- One of two side plates of the fixed outer stage in a telescopic robot column.
- Datum: the foot's top, z = 0, on the column's axis. The plate's outer face is at x = 80; a guard slides past at x = 83.5.
- Two rail carriages, 32 mm wide with four M3 threads on a 25 mm square, bear on it at x = 73.5, centred at z = 390 and 619. They must line up with each other.
- Sheet webs close the box at y = ±79.7, each with six M3 screws per plate at 127 mm pitch, the lowest at z = 34.
- M6 screws enter both ends at x = 73, y = ±75.
- A 16 mm square stop block is held inside by two M5 screws at y = 48, z = 347.5 and 381.5.
- The torso comes down to z = 714.
- Loads: 350 N sideways on a carriage; 2.7 kN on the stop if the lift overruns.
- 200 a year.

Two carriages on one rail bind if their seats disagree, so those seats decide the process. I mill the outer face first, lay the plate on it, and cut both seats in one pass. Each is a pad 6.5 mm thick with a 1 mm shoulder along one edge that lines the carriage up.

The plate is 6061, 699 mm long and 12 mm deep, but most of it is pocketed to a 2.5 mm skin. What stays is a 10 mm rib down each edge, which takes the web screws and the M6 threads in the ends, and a 5.5 mm land 40 mm wide behind the carriages.

The stop's screws pass through the thin skin. An overrun presses on it with 2,700 / (2 × 5 × 2.5) = 108 MPa, well below the alloy's yield of about 275. The plate is too long for the tumbler, so its edges are brushed before anodising.

CAD program (OpenSCAD, mm):

```openscad
// Outer side. Here z counts from the ground: the foot's top, which is z = 0 in the brief, lies at FOOT_TOP = 145.82.

$fn = 96;
eps = 0.01;

GAUGE_13 = 2.28;
PLATE_8 = 7.94;
PLATE_10 = 9.53;
PLATE_16 = 15.88;
PITCH_6 = 1;
CLEARANCE_3 = 3.4;
CLEARANCE_5 = 5.5;
FLOOR_LOW = 72;
FLOOR_TOP = FLOOR_LOW + PLATE_8;
SPACER_LONG = 50;
MODULE_LOW = FLOOR_TOP + SPACER_LONG;
STROKE = 300;
TUBE_WALL = 2.5;
LAND_HALF = 20;
PORT_IN = 7;
BUFFER_H = 30;
FOOT_TOP = MODULE_LOW + PLATE_16;
STAGE_LOW = FOOT_TOP + BUFFER_H;

RAIL_CAR_WIDE = 32;
RAIL_CAR_HOLES = 25;
RAIL_CAR_SPAN = 229;

// a carriage's milled pad, from its side plate's outer face, and the edge that lines it up
CAR_SEAT_DEEP = 6.5;
CAR_SEAT_LONG = 44;
CAR_SEAT_SHOULDER = 1;

// the two outer stages are each two milled side plates and two sheet webs
SIDE_DEEP = 12;
SIDE_RIB = 10;
WEB_END = 30;
WEB_ROWS = 6;

OUTER_X = 80;
OUTER_Y = 82;
OUTER_LAND = 5.5;
OUTER_LOW = FOOT_TOP;
OUTER_TOP = 845;
OUTER_CARS = [536, 536 + RAIL_CAR_SPAN];
OUTER_STOP = [48, STAGE_LOW + PLATE_10 + STROKE];
STOP_SCREWS = [8, 42];

y = OUTER_Y - GAUGE_13;
inside = OUTER_X - SIDE_DEEP;
face = OUTER_X - CAR_SEAT_DEEP;
web_pitch = floor((OUTER_TOP - OUTER_LOW - 2 * WEB_END) / (WEB_ROWS - 1));


module rect(x0, x1, y0, y1) {
    translate([x0, y0]) square([x1 - x0, y1 - y0]);
}

module hole_x(d, start, end) {
    translate([start - eps, 0, 0])
        rotate([0, 90, 0])
            cylinder(d = d, h = end - start + 2 * eps);
}

// Blind threads, drilled three pitches deeper.
module tapped(size, pitch, deep) {
    translate([0, 0, -eps]) {
        cylinder(d = size - pitch, h = deep + 3 * pitch + eps);
        cylinder(d = size, h = deep + eps);
    }
}

module profile() {
    difference() {
        rect(inside, OUTER_X, -y, y);
        rect(inside - eps, OUTER_X - TUBE_WALL, SIDE_RIB - y, y - SIDE_RIB);
    }
    rect(OUTER_X - OUTER_LAND, OUTER_X, -LAND_HALF, LAND_HALF);
}

module car_seat() {
    translate([0, 0, -CAR_SEAT_LONG / 2])
        linear_extrude(CAR_SEAT_LONG) {
            rect(face, OUTER_X, -LAND_HALF, LAND_HALF);
            rect(face - CAR_SEAT_SHOULDER, OUTER_X, -LAND_HALF, -RAIL_CAR_WIDE / 2);
        }
}

module carriage_screws() {
    for (z = OUTER_CARS, i = [-1, 1], j = [-1, 1])
        translate([0, i * RAIL_CAR_HOLES / 2, z + j * RAIL_CAR_HOLES / 2])
            hole_x(CLEARANCE_3, face, OUTER_X);
}

module stop_screws() {
    for (z = STOP_SCREWS)
        translate([0, OUTER_STOP[0], OUTER_STOP[1] + z])
            hole_x(CLEARANCE_5, inside, OUTER_X);
}

module web_screws() {
    for (way = [-1, 1], k = [0 : WEB_ROWS - 1])
        translate([OUTER_X - SIDE_DEEP / 2, way * (y - SIDE_RIB / 2), OUTER_TOP - WEB_END - k * web_pitch])
            rotate([90, 0, 0])
                cylinder(d = 3, h = SIDE_RIB + 2 * eps, center = true);
}

module ports() {
    for (way = [-1, 1])
        translate([OUTER_X - PORT_IN, way * (OUTER_Y - PORT_IN), 0]) {
            translate([0, 0, OUTER_LOW]) tapped(6, PITCH_6, 17);
            translate([0, 0, OUTER_TOP]) mirror([0, 0, 1]) tapped(6, PITCH_6, 17);
        }
}

difference() {
    union() {
        translate([0, 0, OUTER_LOW])
            linear_extrude(OUTER_TOP - OUTER_LOW)
                profile();
        for (z = OUTER_CARS)
            translate([0, 0, z]) car_seat();
    }
    carriage_screws();
    stop_screws();
    web_screws();
    ports();
}
```
